Two LEDs at the back of a server bay have to show at the front of a drive tray. From the tray's centre, underside and front face, they sit 168.5 mm back, 52.75 mm right, 2.3 and 14.8 mm up. The front post has an oval window in line with each, 1.8 x 2.7 mm, from 1.2 to 3.2 mm back. Between them runs the tray's steel wall, with four raised seats 52.7 mm right of centre, 31, 63, 112 and 159 mm back and 9 mm up. Each is 0.8 mm thick with a 2.3 mm hole, and the hollow behind it is 0.8 mm deep and 5 mm across at its floor; nothing may stand out of that hollow, because the drive slides past. Outward, there is room to 54.3 mm. The tray slides in and out, and 200,000 are needed a year.

LEDs and windows are in line, so two straight guides do the job without a bend to lose light. They are moulded in clear polycarbonate as one piece, which keeps their spacing and halves the handling.

Each guide is an oval of 1.6 x 2.5 mm, 0.1 mm clear all round in its window. It runs from 1.2 to 167.5 mm back and stops 1 mm short of the LED. The front ends have 0.3 mm chamfers to find the windows.

Four ties, 4 mm wide and 1.1 mm thick, join the guides at the wall's seats and reach 53.8 mm out, inside the limit. Each has a 2 mm peg that is heat-staked to a head of 3.6 x 0.7 mm, 0.1 mm below the wall's inner face. The gate is on the back of a tie, away from the end faces that pass the light.

The part in FreeCAD (millimetres):

```python
"""Light pipe. Two pipes joined by thin ties, each with a peg that is heat-staked in a dimple of the pan. Chamfered tips find the windows."""

import FreeCAD as App
import Part
from FreeCAD import Vector

DRIVE_W = 101.6
PAN_T = 0.8
WALL_X = DRIVE_W / 2 + 0.3
WALL_END = 172
RAMP_Y = WALL_END - 1.6
DIMPLE_Y = (31, 63, 112, 159)
DIMPLE_Z = 9
DIMPLE_H = 0.8
POST_Y = 1.2
PIPE_W = 1.6
PIPE_H = 2.5
PIPE_X = 52.75
PIPE_Z = (2.3, 14.8)
PIPE_END, PIPE_LEAD = RAMP_Y - 2.9, 0.3  # they end 1 mm short of the LEDs
TIE_X = WALL_X + PAN_T + DIMPLE_H
TIE_W, TIE_T, PEG_D, STAKE_D, STAKE_H = 4, 1.1, 2, 3.6, 0.7

staked = True

head_d, head_h = (STAKE_D, STAKE_H) if staked else (PEG_D, STAKE_H * (STAKE_D / PEG_D) ** 2)

parts = []
for z in PIPE_Z:
    center = Vector(PIPE_X, PIPE_END, z)
    ellipse = Part.Ellipse(center + Vector(0, 0, PIPE_H / 2), center + Vector(PIPE_W / 2, 0, 0), center)
    pipe = Part.Face(Part.Wire(ellipse.toShape())).extrude(Vector(0, POST_Y - PIPE_END, 0))
    tip = min(pipe.Faces, key=lambda f: f.CenterOfMass.y)
    parts.append(pipe.makeChamfer(PIPE_LEAD, tip.Edges))

for y in DIMPLE_Y:
    parts.append(Part.makeBox(TIE_T, TIE_W, PIPE_Z[1] - PIPE_Z[0], Vector(TIE_X, y - TIE_W / 2, PIPE_Z[0])))

for x, d, length in ((TIE_X, PEG_D, PAN_T), (TIE_X - PAN_T, head_d, head_h)):
    for y in DIMPLE_Y:
        parts.append(Part.makeCylinder(d / 2, length, Vector(x, y, DIMPLE_Z), Vector(-1, 0, 0)))

result = parts[0].multiFuse(parts[1:]).removeSplitter()
Part.show(result)
```
